Four of these hold a sheet of switchgear 40 mm clear of a column's 6 mm steel front wall, so that bolt heads and screw ends behind the sheet touch nothing. The sheet is 4 mm thick, has a 6.6 mm hole at each post and weighs 7 kg with its equipment; it is fitted and removed from the side away from the wall, with no access behind, and has to survive 5 g in transport. At 25 machines a year, 100 are needed.

At 5 g the panel pulls with about 340 N, or 86 N a post. On a 40 mm lever that is 4 MPa in a 20 mm bar, so strength does not set the diameter. Twenty millimetres leaves 7 mm of metal round an M6 thread and a foot broad enough to stand square while it is welded to the wall.

S235 bright bar welds well and needs no turning on its outside. It is faced to 40 mm, chamfered 0.5 mm at both ends and tapped M6, 14 mm deep, in one end. The thread is blind and fixed to the wall, so the panel's screws go in from the open side and no nut has to be held.

The model, in CadQuery:

```python
"""Panel post."""

import cadquery as cq

POST_D = 20
POST_L = 40
PITCH = {3: 0.5, 4: 0.7, 6: 1, 8: 1.25, 10: 1.5, 12: 1.75, 16: 2, 20: 2.5}
CORE = {3: 2.5, 4: 3.3, 6: 5, 8: 6.8, 10: 8.5, 12: 10.2, 16: 14, 20: 17.5}


def drill_depth(d, depth):
    return depth + 2 * PITCH[d]


def blind_thread(body, d, depth):
    body = body.faces(">Z").workplane(origin=(0, 0, 0)).hole(d, depth)
    return body.faces(">Z").workplane(origin=(0, 0, 0)).hole(CORE[d], drill_depth(d, depth))


POST_THREAD = 14

post = cq.Workplane("XY").circle(POST_D / 2).extrude(POST_L).edges("%CIRCLE").chamfer(0.5)
post = blind_thread(post, 6, POST_THREAD)

result = post
```
